- Lower half of a two-blade propeller clamp on a farm drone's motor.
- Motor: a flat face of 50 mm diameter, falling away outside it by 7 mm over the next 29 mm of radius. A round head of 16 mm, 2.5 mm high, stands in the middle, with four M4 threads on a 22 mm square.
- Blades: eyes of 30 mm diameter and 9 mm thickness, with a 0.5 mm washer on each face. They pivot 35 mm to each side of the motor's axis.
- Pivot bolts: stainless steel, 10 mm shank, pressed in from below; head 13 mm across and 1.5 mm high. The shank measures 10.03 mm in this part and 9.95 mm above it. A lock nut on top sets the blade's friction, and only the press keeps the bolt from turning.
- A 3 mm top plate rests on this part and holds the bolts' upper ends.
- Blades swing about 90° to either side for stowing and must stop there.
- Load: each blade pulls 3.5 kN at 3,800 rpm, shared with the top plate; 200 N lift, 8 N m torque.
- 400 a year.

Half of a blade's pull, about 1.75 kN, enters here at each pivot. At the hole the section is 116 mm², so the stress is 15 MPa. Bearing on the bolt is 1,750 / (10 x 5) = 35 MPa. The load repeats with every flight, so I take 7075-T6 and keep the floor 6 mm thick. The pivot holes are reamed to 10 H7 for the pressed bolts. The press puts a steady tension of up to 145 MPa round each hole, well below the alloy's yield of about 500 MPa.

A post 39 x 34 mm rises 10 mm above the floor, which is the blade's 9 mm and its two washers. The top plate rests on it, so tightening the four through screws doesn't pinch the blades. The post's end stands 0.5 mm from each eye. Its corners meet a blade that has swung about 92°, and that is the stop.

The middle bore of 16.1 mm centres the hub on the motor's head. Each pivot hole has a recess below, 14 mm wide and 1 mm deep, so the bolt's head stands out by only 0.5 mm over the falling motor face, which lies 0.8 mm lower at the head's inner edge. Everything is milled from the top, then the underside is faced and counterbored.

The model, in CadQuery:

```python
"""Prop hub."""

import cadquery as cq

SIDES = (-1, 1)
CLEAR = {3: 3.4, 4: 4.5, 5: 5.5, 6: 6.6}  # ISO 273 clearance holes
EDGE = 0.5  # play all round the pivot bolt's head in its recess
SLIP = 0.1  # play between machined faces


def corners(x, y):
    return [(i * x, j * y) for i in SIDES for j in SIDES]


SHAFT_HEAD = 16
PIVOT_X = 35
HUB_W = 34
HUB_T = 6
HUB_BOLTS = 22
HUB_PLAY = 0.5
HUB_SPOTS = corners(HUB_BOLTS / 2, HUB_BOLTS / 2)
EYE_D = 30
EYE_T = 9
PIVOT_D = 10
PIVOT_HEAD = 13
PIVOT_SINK = 1
WASHER_T = 0.5
POST_X, POST_H = PIVOT_X - EYE_D / 2 - HUB_PLAY, EYE_T + 2 * WASHER_T

hub = (
    cq.Workplane("XY")
    .slot2D(2 * PIVOT_X + EYE_D, EYE_D)
    .extrude(HUB_T)
    .polyline([(s * x, s * y) for s in SIDES for x, y in ((POST_X, -HUB_W / 2), (PIVOT_X, -EYE_D / 2), (PIVOT_X, EYE_D / 2), (POST_X, HUB_W / 2))])
    .close()
    .extrude(HUB_T)
    .union(cq.Workplane("XY").box(2 * POST_X, HUB_W, HUB_T + POST_H, centered=(True, True, False)))  # the post that the folded blades stop on
    .faces(">Z")
    .workplane(origin=(0, 0, 0))
    .hole(SHAFT_HEAD + SLIP)
    .faces(">Z")
    .workplane(origin=(0, 0, 0))
    .pushPoints(HUB_SPOTS)
    .hole(CLEAR[4])
    .faces("<Z")
    .workplane(origin=(0, 0, 0))
    .pushPoints([(-PIVOT_X, 0), (PIVOT_X, 0)])
    .cboreHole(PIVOT_D, PIVOT_HEAD + 2 * EDGE, PIVOT_SINK)
)

result = hub
```
